- Lies on top of a linear bearing's flange in a sprung wheel carriage, and gives a coil spring something to press on.
- Datum: the axis of the 12 mm post that runs through bearing and seat.
- Bearing flange: oval, 42 x 27 mm, with two M4 screws on its long axis, 16 mm to each side of the datum. The bearing's seal lies open round the post and should be covered.
- Spring: 21.5 mm outside, 2.2 mm wire, 43 N at rest and about 64 N at the top of the travel.
- At the top of the travel the seat also meets a fixed plastic sleeve, 14.8 mm across its end. Spring and sleeve together then press with up to 300 N.
- The post must never be touched.
- Indoors; 800 a year.

All the loads press straight down toward the bearing's flange, so a flat plate is enough. It is laser-cut from 2 mm mild steel, tumbled to take off the burr and zinc plated. No bend or machining is needed.

The hole for the post is 12.8 mm. That leaves 0.4 mm all round the 12 mm post when the plate is centred, yet it covers most of the seal. The M4 screws have 0.25 mm of play to each side in their 4.5 mm holes, which alone would leave only 0.15 mm for errors in cutting and drilling. So a plug stepped from 12 to 12.6 mm stands in the bearing while the screws are tightened. It holds the plate within 0.1 mm of centre, and 0.3 mm stays clear round the post. The hole also leaves a ring from 12.8 to 14.8 mm for the sleeve to land on. This is 43 mm², and even the full 300 N makes only 7 MPa there.

The plate is 24 mm wide, 1.25 mm more than the spring on each side, and 44 mm long, which covers the flange's length. Two 4.5 mm holes take the bearing's own M4 screws, so the seat adds no fastener.

The part in OpenSCAD (millimetres):

```openscad
// Spring seat.
// Covers the ball bush's seal, and takes the spring and the upper stop.

$fn = 96;

M4_CLEAR = 4.5;  // ISO 273 clearance hole
GUIDE_D = 12;
BUSH_FLANGE = [27, 42, 6];
BUSH_HOLES = [[0, -16], [0, 16]];
SEAT_D = 24;
SEAT_T = 2;
CENTRE = [[0, 0]];
eps = 0.01;

// Round holes at points, between two heights.
module holes(d, points, start, end) {
    for (p = points)
        translate([p[0], p[1], start - eps])
            cylinder(d = d, h = end - start + 2 * eps);
}

// Rounded rectangular pad between two heights.
module pad(width, length, radius, start, end) {
    translate([0, 0, start])
        linear_extrude(end - start)
            offset(r = radius)
                square([width - 2 * radius, length - 2 * radius], center = true);
}

module spring_seat() {
    difference() {
        pad(SEAT_D, BUSH_FLANGE[1] + 2, 8, 0, SEAT_T);
        holes(GUIDE_D + 0.8, CENTRE, 0, SEAT_T);
        holes(M4_CLEAR, BUSH_HOLES, 0, SEAT_T);
    }
}

spring_seat();
```
